Each hip of a walking robot has a hollow aluminium block whose front wall is only 3.5 mm thick. It leads the way when the robot bumps into things, and needs a replaceable guard.

Requirements, measured from the centre of the screw pattern on that wall:
- The wall is flat over 45 mm of width, centred, and from 12.7 mm below to 13.5 mm above the datum. Below that it curves outward; above it an overhanging ear begins.
- Four M3 threads lie at ±14 mm sideways and ±5.5 mm up and down. Screw heads are 5.7 mm across.
- It takes knocks from furniture and from falls, and carries no working load.
- 100 pieces a year.

A flat plate does this job: it spreads a knock over the wall and is swapped by undoing four screws. I make it 38 x 20 mm, which stays on the flat with at least 2.7 mm to spare below and 3.5 mm above, and still leaves more than 1.5 mm of metal outside the screw heads.

It is 3 mm thick, so plate and wall together put 6.5 mm of aluminium in the way of a blow. 6061 sheet is enough, as a dented guard is simply replaced. The laser cuts the outline, its 4 mm corners and the four 3.4 mm clearance holes in one pass, and nothing needs machining afterwards.

The model, in build123d:

```python
"""Hip neck cover. Takes the knocks on the front of the hip block's hollow neck."""

from build123d import *

def top(z):
    return Plane.XY.offset(z)


def pairs(*spots):
    """Each spot and its mirror image."""
    return [(side * x, y) for x, y in spots for side in (1, -1)]


CLEAR = {2.5: 2.9, 3: 3.4, 4: 4.5, 5: 5.5, 6: 6.6}
SHEET = 3
HIP_COVER = (38, 20)
HIP_COVER_SCREWS = pairs((14, 5.5), (14, -5.5))


def posts(plane, spots, d, height, mode=Mode.ADD):
    """Round posts that stand on a plane."""
    with Locations(*(plane.location * Pos(*spot) for spot in spots)):
        Cylinder(d / 2, height, align=(Align.CENTER, Align.CENTER, Align.MIN), mode=mode)


def drilled(plane, spots, d, depth):
    posts(plane.offset(-depth), spots, d, depth, Mode.SUBTRACT)


with BuildPart() as part:
    with BuildSketch():
        RectangleRounded(*HIP_COVER, 4)
    extrude(amount=SHEET)
    drilled(top(SHEET), HIP_COVER_SCREWS, CLEAR[3], SHEET)

result = part.part
```
